The forearm of a life-size robot needs a skin in two like halves. Students take it off to reach motors, cords and plugs, so each half must come away sideways, along x, with everything inside still connected.

Datum: the elbow's axis, z up, the arm hanging. The skin fills the space from z -59 to -167 and must lie flush with its neighbours. Above is an oval 52 (x) by 84 (y), nearly a rectangle (exponent 4.5). Below is one 49 by 68 (exponent 3).

Inside, a lip from z -59 to -72 and a plate from -160 down follow the skin, at least 2.3 mm under its surface. They have holes for 2.9 mm tapping screws: one along x at y 8, z -66, the other square to the skin at z -163, 42 degrees round from x. Motors and pulleys reach 19 mm from the middle plane.

It carries only handling loads. Twenty halves a year.

A thin curved skin with no load can be printed in tough resin, which gives a smooth face at twenty a year without a mould.

The outside is one smooth surface through the two end ovals, with a middle section of 51 x 77 mm at z -110. The wall is 2.2 mm, so the half slips over the inner lip and plate with at least 0.1 mm to spare. Endwise it stops 0.15 mm short of each neighbour, so it is 107.7 mm long in a space of 108 mm. At the full 108 mm, a print only 0.1 mm too long would jam between them.

The parting is the plane x = 0, less 0.25 mm on each half. No edge wraps round past it, so a half lifts straight off over pulleys and cords. The second half is the same part turned half round.

Two screws hold it, one at each end, where the lip and the plate back the wall. Their heads sit in shallow counterbores 6.2 mm wide.

A half-round notch at the top of each seam takes a screwdriver's tip, to pry a tight half loose.

The part in CadQuery (millimetres):

```python
"""Forearm shell."""

from math import copysign, cos, radians, sin
import cadquery as cq

SLIP = 0.15  # a side where prints only fit together
CLEAR = {2: 2.3, 2.2: 2.5, 2.9: 3.2, 3: 3.4, 3.5: 3.9, 4: 4.5, 4.2: 4.6, 6: 6.6, 8: 8.4}
HEAD_ROOM = {2: 4.4, 2.2: 4.6, 2.9: 6.2, 3: 6.2, 3.5: 7.4, 4: 7.6, 4.2: 9, 6: 11}
BAND_END = -59
CUFF_TOP = -167
BAND_OVAL = (26, 42, 4.5)
CUFF_OVAL = (24.5, 34, 3)
SHELL_WALL = 2.2
FORE_ROWS = [(BAND_END, *BAND_OVAL), (-110, 25.5, 38.5, 3.8), (CUFF_TOP, *CUFF_OVAL)]
SHELL_SCREW = (25.1, 8, -66)
PRY_NOTCH = (4, BAND_END - 1)  # across, z; at the top of each seam
LOW_SHELL_ANGLE, LOW_SHELL_Z = 42, -163
FAR = 400


def polar(r, angle):
    return r * cos(radians(angle)), r * sin(radians(angle))


def oval_point(angle, a, b, n):
    """Where a ray from the middle meets an oval of half widths a, b and fullness n (2 is an ellipse)."""
    return polar(((abs(cos(radians(angle))) / a) ** n + (abs(sin(radians(angle))) / b) ** n) ** (-1 / n), angle)


def oval(z, a, b, n, wall=0):
    unit = [oval_point(15 + 11.25 * k + 3.75, 1, 1, n) for k in range(32)]
    points = [cq.Vector((a - wall) * u, (b - wall) * v, z) for u, v in unit]
    rim = cq.Edge.makeSpline(points, periodic=True, parameters=list(range(33)))
    return cq.Wire.assembleEdges([rim])


def between(rows, z):
    """The row at z, on smooth curves through the given rows that never overshoot them."""
    k = max([0] + [i for i in range(len(rows) - 1) if rows[i][0] >= z])

    def rate(i):
        return [(q - p) / (rows[i + 1][0] - rows[i][0]) for p, q in zip(rows[i], rows[i + 1])]

    def slope(i):
        pairs = zip(rate(max(i - 1, 0)), rate(min(i, len(rows) - 2)))
        return [2 * p * q / (p + q) if p * q > 0 else 0 for p, q in pairs]

    h = rows[k + 1][0] - rows[k][0]
    t = (z - rows[k][0]) / h
    return [
        (1 + 2 * t) * (1 - t) ** 2 * a + t * (1 - t) ** 2 * h * p + t * t * (3 - 2 * t) * b + t * t * (t - 1) * h * q
        for a, b, p, q in zip(rows[k], rows[k + 1], slope(k), slope(k + 1))
    ]


def skin(rows, top, end, wall=0, count=10):
    """A smooth solid down z through rows of ovals; with a wall, the room inside it."""
    levels = [between(rows, top + (end - top) * k / (count - 1)) for k in range(count)]
    return cq.Workplane(obj=cq.Solid.makeLoft([oval(*row, wall=wall) for row in levels]))


def sunk(plane, screw, height, depth):
    """A counterbore from the plane outward, and its clearance hole inward."""
    head = cq.Workplane(plane).circle(HEAD_ROOM[screw] / 2).extrude(height)
    return head.union(cq.Workplane(plane).circle(CLEAR[screw] / 2).extrude(-depth))


def round_cuff(angle, z, rows):
    """A plane 0.6 under the surface of the forearm's skin, its normal outward."""
    a, b, n = between(rows, z)[1:]
    x, y = oval_point(angle, a, b, n)
    out = [copysign(abs(u / half) ** (n - 1) / half, u) for u, half in ((x, a), (y, b))]
    surface = cq.Plane(origin=(x, y, z), xDir=(0, 0, 1), normal=(*out, 0))
    return cq.Workplane(surface).workplane(offset=-0.6).plane


LOW_SHELL_SCREW = round_cuff(LOW_SHELL_ANGLE, LOW_SHELL_Z, FORE_ROWS)


def make_forearm_shell():
    """The half on +x; the other is the same, turned half round. Each lifts off by itself, over pulleys and plugs."""
    shell = skin(FORE_ROWS, BAND_END, CUFF_TOP)
    shell = shell.cut(skin(FORE_ROWS, BAND_END + 1, CUFF_TOP - 1, SHELL_WALL))

    # clear of the other half and of the neighbours at both ends
    half = cq.Workplane(origin=(0.25, 0, CUFF_TOP + SLIP)).box(
        FAR, 2 * FAR, BAND_END - CUFF_TOP - 2 * SLIP, centered=(False, True, False)
    )
    shell = shell.intersect(half)

    notch = cq.Workplane("XZ").center(0, PRY_NOTCH[1]).circle(PRY_NOTCH[0] / 2).extrude(FAR, both=True)
    screw_plane = cq.Plane(origin=SHELL_SCREW, xDir=(0, 1, 0), normal=(1, 0, 0))
    return (
        shell.cut(notch)
        .cut(sunk(screw_plane, 2.9, FAR, SHELL_SCREW[0]))
        .cut(sunk(LOW_SHELL_SCREW, 2.9, 5, 6))
    )


result = make_forearm_shell()
```
